- Carries the rotor of a small brushed motor at up to 9,900 rpm, with a gear on one end and an encoder disc on the other.
- Along the axis, in mm from the motor's mounting face, rearward positive:
  - pinion, bore 2.00: −6.0 to −2.8
  - oil-filled bronze bearings, bore 2.05: −1.6 to 0.9, and 29.9 to 32.4
  - thrust collar, bore 2.00: 1.8 to 4.1
  - laminated core, bore 2.10: 4.7 to 19.2
  - commutator hub, bore 2.00: 19.8 to 29.0
  - encoder disc, bore 2.00: 37 to 43
- Everything but the bearings must turn with the shaft. The core goes on over one end.
- At stall: 0.058 N m, and 26 N sideways on the pinion at −5.4.
- Quantity: 50,000 a year.

Most neighbours have a 2.00 mm bore, so one diameter of 2.02 mm serves them all. It presses into pinion, collar, hub and disc by 0.02 mm and runs in the bearings with 0.03 mm of play. The shaft is 49 mm long and ends flush with pinion and disc.

The core is different: it must pass over a finished journal and still grip. Its 2.10 mm bore slides over the journal and then bites on a straight knurl, 2.15 mm over the crests and as long as the core. A 0.3 mm cone at each end leads it on.

The pinion overhangs the front bearing by 3.8 mm. That gives 26 × 3.8 / 0.81 = 122 MPa, which is modest.

I use 420 stainless steel, cut from wire, knurled while soft and then hardened to 52 HRC for the journals. Both journals and the knurl's crests are plunge-ground together, so the core runs true to the bearings.

The model, in build123d:

```python
"""Rotor shaft. z = 0 lies in the gearmotor's mounting face, 21 mm in front of the motor's, and z points to the rear. The straight knurl under the core is drawn at its crests."""

from build123d import *

LEAD_IN = 0.3
EDGE_BREAK = 0.2
REAMED_D, REAMED_PRESS = 2, 0.02  # H7/s6: the shaft is ground oversize for its neighbours' reamed holes
MOTOR_PINION_AT = 15
ROTOR_SHAFT_D, ROTOR_SHAFT_END = REAMED_D + REAMED_PRESS, 64
KNURL_D = 2.15  # the core's seat; the core's bore passes clear over the journals
CORE_AT = 25.7
LAMINATION_T = 0.5
LAMINATIONS = 29
CORE_L = LAMINATIONS * LAMINATION_T


def section(corners):
    """The half section of a round piece, from corners (r, z) or (r, z, radius)."""
    with BuildSketch(Plane.XZ) as half:
        Polygon(*[corner[:2] for corner in corners], align=None)
        for r, z, radius in (corner for corner in corners if len(corner) == 3):
            fillet(half.vertices().sort_by_distance((r, z, 0))[0], radius)
    return half.sketch


def turned(corners):
    with BuildPart() as body:
        revolve(section(corners), Axis.Z)
    return body.part


def rod_outline(*steps):
    """The outside (r, z) of a ground rod, from its diameters and their stations; both ends are chamfered."""
    (first_d, start), *middle, (last_d, end) = steps
    return [(first_d / 2 - EDGE_BREAK, start), (first_d / 2, start + EDGE_BREAK), *[(d / 2, z) for d, z in middle], (last_d / 2, end - EDGE_BREAK), (last_d / 2 - EDGE_BREAK, end)]


ROTOR_SHAFT = rod_outline(
    (ROTOR_SHAFT_D, MOTOR_PINION_AT), (ROTOR_SHAFT_D, CORE_AT - LEAD_IN), (KNURL_D, CORE_AT),
    (KNURL_D, CORE_AT + CORE_L), (ROTOR_SHAFT_D, CORE_AT + CORE_L + LEAD_IN), (ROTOR_SHAFT_D, ROTOR_SHAFT_END))
outline = ROTOR_SHAFT

result = turned([(0, outline[0][1]), *outline, (0, outline[-1][1])])
```
